This piece joins a robot's roll reducer to its forearm tube. Zero is the reducer's output face, positive forward. The reducer has a 70 mm spigot 5 high, eight M10 threads on a 104 circle, the first 22.5 degrees from the side, and an 8 mm pin at the side on the same circle. Its standing case and screw heads begin 2 behind the face.

At 75 forward comes the tube's flange, 162 across, with a 126 spigot 6 long, ten M8 screws on a 144 circle, one of them at the side, and an 8 mm dowel on top at radius 72. A 35 mm shaft turns in the middle.

It carries 2,700 N m of bending and 500 N m of torque at peak, and needs a 6 mm gauge hole at the side, 14 forward, for setting zero. Keep it light. 300 a year.

The bolt circles differ, 104 behind and 144 in front, so the piece is a cup with its floor on the reducer. I turn it from 6061-T6. At 300 a year a simple round part doesn't earn a pattern, and both pilots come out of one chucking, which keeps the tube in line.

The floor is 22 thick, with eight 11 mm holes. The cup's bore is 126, which is also the tube's pilot. An M10 head on the 104 circle reaches a radius of 60, so it clears the wall by 3 and a key gets in from the front.

At 2,700 N m the most loaded rear screw sees 4 × 2,700 / (8 × 0.104) = 13 kN. In front, M8 threads 18 deep sit in a wall 21 thick. The outside is 180, stepped to 168 over the front 8 mm. Each face has an 8 mm pin hole 10 deep, and the gauge hole is bored 9.5 deep.

The part in build123d (millimetres):

```python
"""Forearm hub. The reducer's output face, the brief's zero, lies at z = -230, and forward is -z: the tube's flange is at z = -305. x points to the side, y up."""

import math
from typing import NamedTuple
from build123d import *

FLOOR = Location()
LEAD, SEAL_LEAD = 0.5, 15  # a lead-in chamfer, and the angle of one that a seal's lip passes over
DRILL_POINT, TWIST_POINT = 140, 118  # on the machines, and in a jig
PITCH = {3: 0.5, 4: 0.7, 5: 0.8, 6: 1, 8: 1.25, 10: 1.5, 12: 1.75, 16: 2, 20: 1.5}  # M20 is a cable gland's
TAP_DRILL = {3: 2.5, 4: 3.3, 5: 4.2, 6: 5, 8: 6.8, 10: 8.5, 12: 10.2, 16: 14, 20: 18.5}
CLEARANCE = {3: 3.4, 4: 4.5, 5: 5.5, 6: 6.6, 8: 9, 10: 11, 12: 13.5, 16: 17.5}
COUNTERBORE = {4: 8, 5: 10, 6: 11, 8: 14, 10: 18, 12: 19}
WAYS = {"+X": (1, 0, 0), "-X": (-1, 0, 0), "+Y": (0, 1, 0), "-Y": (0, -1, 0), "+Z": (0, 0, 1), "-Z": (0, 0, -1)}
CENTRE = (0, 0)


def point(side, level, spot=CENTRE):
    """A point from its level along an axis and its two other coordinates, in x, y, z order."""
    xyz = list(spot)
    xyz.insert("XYZ".index(side[-1]), level)
    return xyz


def on(side, level, spot=CENTRE, turn=0):
    """The place at that point whose z looks along side."""
    across = WAYS["+Y" if side[1] == "X" else "+X"]
    return Plane(point(side, level, spot), x_dir=across, z_dir=WAYS[side]).location * Rot(0, 0, turn)


def polar(r, angle, about=CENTRE):
    return about[0] + r * math.cos(math.radians(angle)), about[1] + r * math.sin(math.radians(angle))


def bolt_circle(d, count, first=0, about=CENTRE):
    return [polar(d / 2, first + 360 * k / count, about) for k in range(count)]


def rectangle(us, vs, r=0):
    return [(us[0], vs[0], r), (us[1], vs[0], r), (us[1], vs[1], r), (us[0], vs[1], r)]


def outline(corners, axis="Z", level=0):
    """A sketch across the axis through corners (u, v) or (u, v, radius)."""
    spots = [Vector(*point(axis, level, c[:2])) for c in corners]
    ends, edges = [], []
    for k, (corner, here) in enumerate(zip(corners, spots)):
        radius = corner[2] if len(corner) > 2 else 0
        back, ahead = ((spots[(k + n) % len(spots)] - here).normalized() for n in (-1, 1))
        half = math.radians(back.get_angle(ahead)) / 2
        run = radius / math.tan(half) if radius else 0
        ends.append((here + back * run, here + ahead * run))
        if radius:
            crown = here + (back + ahead).normalized() * (radius / math.sin(half) - radius)
            edges.append(Edge.make_three_point_arc(ends[-1][0], crown, ends[-1][1]))
    edges += [Edge.make_line(a[1], b[0]) for a, b in zip(ends, ends[1:] + ends[:1]) if (a[1] - b[0]).length > 1e-6]
    return Face(Wire.combine(edges)[0])


def prism(sketch, axis, start, end, draft=0, mode=Mode.ADD):
    """Extrudes corners, or a sketch that lies at start, to end; it narrows by the draft."""
    face = outline(sketch, axis, start) if isinstance(sketch, list) else sketch.faces()[0]
    way = Vector(WAYS[("+" if end > start else "-") + axis])
    extrude(face if face.normal_at().dot(way) > 0 else -face, abs(end - start), taper=draft, mode=mode)


def revolved(corners, axis="Z", spot=CENTRE, mode=Mode.ADD):
    """Revolves corners (r, level) about the axis through spot."""
    place = on("+" + axis, 0, spot)
    revolve(outline(corners, "Y").moved(place), Axis(place.position, WAYS["+" + axis]), mode=mode)


def disc(d, axis, start, end, spot=CENTRE, bore=0, mode=Mode.ADD):
    revolved(rectangle((bore / 2, d / 2), (start, end)), axis, spot, mode)


class Cut(NamedTuple):
    """A machined feature, made from the side that it is open to."""

    kind: str
    side: str
    level: float  # the mouth of a hole, or the floor of a face
    spots: list
    d: float
    depth: float  # below a hole's mouth, or of the metal over a face
    inner: float = 0  # the cored hole in a bore or face
    spigot: float = 0  # the diameter that a face leaves standing
    sunk: float = 0  # depth of a counterbore
    lead: float = 0  # chamfer at a bore's mouth
    through: bool = False
    rim: list = None

    def below(self, depth):
        return self.level - depth * sum(WAYS[self.side])


def bored(side, level, d, depth, spots=(CENTRE,), inner=0, lead=LEAD):
    return Cut("bore", side, level, spots, d, depth, inner, lead=lead)


def cleared(side, level, m, depth, spots, sunk=0):
    """Clearance holes for screws."""
    return Cut("clear", side, level, spots, m, depth, sunk=sunk, through=True)


def tapped(side, level, m, depth, spots, through=False):
    return Cut("tap", side, level, spots, m, depth, through=through)


def reamed(side, level, d, depth, spots, through=False):
    return Cut("ream", side, level, spots, d, depth, through=through)


def zero_hole(side, level, spot):
    """Each axis has one on both its links. A gauge enters the pair at zero, and the encoder's index then gives the exact count"""
    return bored(side, level, 6, 9.5, [spot], lead=0)


PORT_PITCH = {10: 1, 14: 1.5}
PORT_DEPTH = 12


def pilot_hole(cut):
    """Diameter and full depth of the drill that goes before a tap or reamer."""
    if cut.kind == "port":
        return cut.d - PORT_PITCH[cut.d], cut.depth
    if cut.kind == "tap":
        return TAP_DRILL[cut.d], cut.depth + (0 if cut.through else 3 * PITCH[cut.d])
    return cut.d - 0.2, cut.depth + (0 if cut.through else 1.5)


def cavity(cut):
    """The section (r, z) of what a round feature takes away; z = 0 is its level."""
    r, depth = cut.d / 2, cut.depth
    if cut.kind == "face":
        return rectangle((cut.spigot / 2, r), (0, depth))
    if cut.kind == "bore" and cut.lead:
        return [(0, 0), (r + cut.lead, 0), (r, -cut.lead), (r, -depth), (0, -depth)]
    if cut.kind == "clear":
        r = CLEARANCE[cut.d] / 2
        head = [(COUNTERBORE[cut.d] / 2, 0), (COUNTERBORE[cut.d] / 2, -cut.sunk)] if cut.sunk else []
        return [(0, 0), *head, (r, -cut.sunk), (r, -depth), (0, -depth)]
    if cut.kind == "port" or cut.kind in ("tap", "ream") and not cut.through:
        d, end = pilot_hole(cut)
        depth = PORT_DEPTH if cut.kind == "port" else depth
        tip = 0 if cut.through else d / 2 / math.tan(math.radians((TWIST_POINT if cut.kind == "port" else DRILL_POINT) / 2))
        return [(0, 0), (r, 0), (r, -depth), (d / 2, -depth), (d / 2, -end), (0, -end - tip)]
    return rectangle((0, r), (-depth, 0))


def machine(cuts, frame=FLOOR):
    """Takes the features out of the part, one after the other; holes may lie in a frame of their own."""
    for cut in cuts:
        if cut.rim:
            prism(cut.rim, cut.side[1], cut.level, cut.below(-cut.depth), mode=Mode.SUBTRACT)
        else:
            tool = Solid.revolve(outline(cavity(cut), "Y"), 360, Axis.Z)
            with Locations(*[frame * on(cut.side, cut.level, spot) for spot in cut.spots]):
                add(tool, mode=Mode.SUBTRACT)


class Turned(NamedTuple):
    """A piece turned about z: rows of (diameter, where it ends), outside and inside, and grooves (diameter, from, to).
    ramp: a row whose end runs down to a diameter at a seal's lead-in angle."""

    start: float
    outside: list
    inside: list = ()
    grooves: list = ()
    ramp: tuple = (None, 0)

    @property
    def end(self):
        return self.outside[-1][1]

    def contour(self, inside=False):
        """Corners (r, z) along the outside or the bore, with a lead-in on every edge."""
        rows, out = (self.inside, -1) if inside else (self.outside, 1)
        if not rows:
            return [(0, self.start), (0, self.end)]
        corners = []
        for k, (d, end) in enumerate(rows):
            start = rows[k - 1][1] if k else self.start
            drops = [out * (d - rows[n][0]) / 2 if 0 <= n < len(rows) else 2 * LEAD for n in (k - 1, k + 1)]
            a, b = (min(LEAD, (end - start) / 3) if drop > 1.5 * LEAD else 0 for drop in drops)
            r, run = d / 2, b
            if k == self.ramp[0] and not inside:
                b = r - self.ramp[1] / 2
                run = b / math.tan(math.radians(SEAL_LEAD))
            corners += [(r - out * a, start)] + [(r, start + a)] * bool(a) + [(r, end - run)] * bool(b) + [(r - out * b, end)]
        return corners


def turn(piece):
    revolved(piece.contour() + piece.contour(inside=True)[::-1])
    for d, start, end in piece.grooves:
        disc(d + 10, "Z", start, end, bore=d, mode=Mode.SUBTRACT)


J4_OUTPUT_SPOTS, J4_DOWEL = bolt_circle(104, 8, 22.5), [(52, 0)]
J4_FACE = -230
HUB_D, HUB_FRONT, HUB_WALL, HUB_BORE = 180, -305, 22, 126
TUBE_REAR_SPOTS, TUBE_REAR_DOWEL = bolt_circle(144, 10), [polar(72, 90)]
FOREARM_HUB = Turned(HUB_FRONT, [(HUB_D - 12, HUB_FRONT + 8), (HUB_D, J4_FACE)], [(HUB_BORE, J4_FACE - HUB_WALL), (70, J4_FACE)])
HUB_HOLES = cleared("+Z", J4_FACE, 10, HUB_WALL, J4_OUTPUT_SPOTS)
HUB_DOWELS = [reamed("+Z", J4_FACE, 8, 10, J4_DOWEL), reamed("-Z", HUB_FRONT, 8, 10, TUBE_REAR_DOWEL)]
HUB_CUTS = [HUB_HOLES, tapped("-Z", HUB_FRONT, 8, 18, TUBE_REAR_SPOTS), *HUB_DOWELS]
HUB_ZERO = zero_hole("+X", HUB_D / 2, (0, J4_FACE - 14))
piece = FOREARM_HUB
cuts = [*HUB_CUTS, HUB_ZERO]

with BuildPart() as part:
    turn(piece)
    machine(cuts)

result = part.part
```
